Cover for the side camera of a patrol robot, 300 a year. It closes a light ring on the side of the white head, and must match it.

The ring is 168 outside, 150 inside, and its flat face is the datum. Its axis rises 26.1° from level. The cover is bonded to that face and must leave a rim of light visible round it. It may stand out 30.

The camera sits in a mount with a round nose of 44.6 and a flange of 64 behind the wall. The mount is made for a wall that leans back 16.4° from upright where the nose comes through, on the lower half of the cover. The flange must stay inside the ring's bore.

Outdoors, -10 to 50 °C; rain must run off.

The ring's face leans back 26.1°, but the camera's mount wants 16.4°. On a ball the lean changes with the place, so the cap is a piece of a ball and the hole simply moves down it by 9.7°.

With 164 across and 22 high, the ball's radius is (82² + 22²) / 44 = 163.8. The 45 hole then sits 163.8 x sin 9.7° = 27.6 below the middle. The mount's flange reaches 27.6 + 32 = 60 from the axis, inside the bore's 75. A ball also sheds rain.

The 164 diameter leaves 2 of the ring showing all round. At the rim the 2.5 wall leans 30°, so a cut square to the axis gives a foot about 5 wide, all of it on the ring, to bond.

The cap is vacuum-formed from ASA on a small turned tool, then drilled in a jig and painted.

The model, in CadQuery:

```python
"""Ear cap. It stands on the ring's face at z = 0, with z outward and -y down the face; the head's own axes only serve to find the leans."""

import math
import cadquery as cq

WALL = 3
HEAD_Z = 1064
HEAD_ARCS = ((800, 7, 28), (285, 28, 72))  # radius, lean at its start and at its end
CAMERA_Z = 1193
CAMERA_HOLE = 45
EAR_Z = 1319
CAP_D, CAP_H, CAP_WALL = 164, 22, 2.5


def sin(angle):
    return math.sin(math.radians(angle))


def head_lean(z):
    """The lean of the head's face at a height, in degrees."""
    start = HEAD_Z
    for radius, a, b in HEAD_ARCS:
        centre = start - radius * sin(a)
        start = centre + radius * sin(b)
        if z <= start:
            return math.degrees(math.asin((z - centre) / radius))
    raise ValueError("height is above the head's arcs")


CAP_R = (CAP_D**2 / 4 + CAP_H**2) / (2 * CAP_H)
CAMERA_LEAN, EAR_LEAN = head_lean(CAMERA_Z), head_lean(EAR_Z)
BALL_Z = CAP_H - CAP_R


def cap_ball(inset):
    return cq.Workplane("XY", origin=(0, 0, BALL_Z)).sphere(CAP_R - inset)


# where the cap leans back 16.4 degrees, as the mount wants
camera_drill = (
    cq.Workplane("XY", origin=(0, 0, CAP_H - 2.5 * WALL))
    .circle(CAMERA_HOLE / 2)
    .extrude(4 * WALL)
    .rotate((0, 0, BALL_Z), (1, 0, BALL_Z), EAR_LEAN - CAMERA_LEAN)
)

cap = (
    cq.Workplane("XY")
    .box(2 * CAP_D, 2 * CAP_D, 2 * CAP_H, centered=(True, True, False))
    .intersect(cap_ball(0))
    .cut(cap_ball(CAP_WALL))
    .cut(camera_drill)
)

result = cap
```
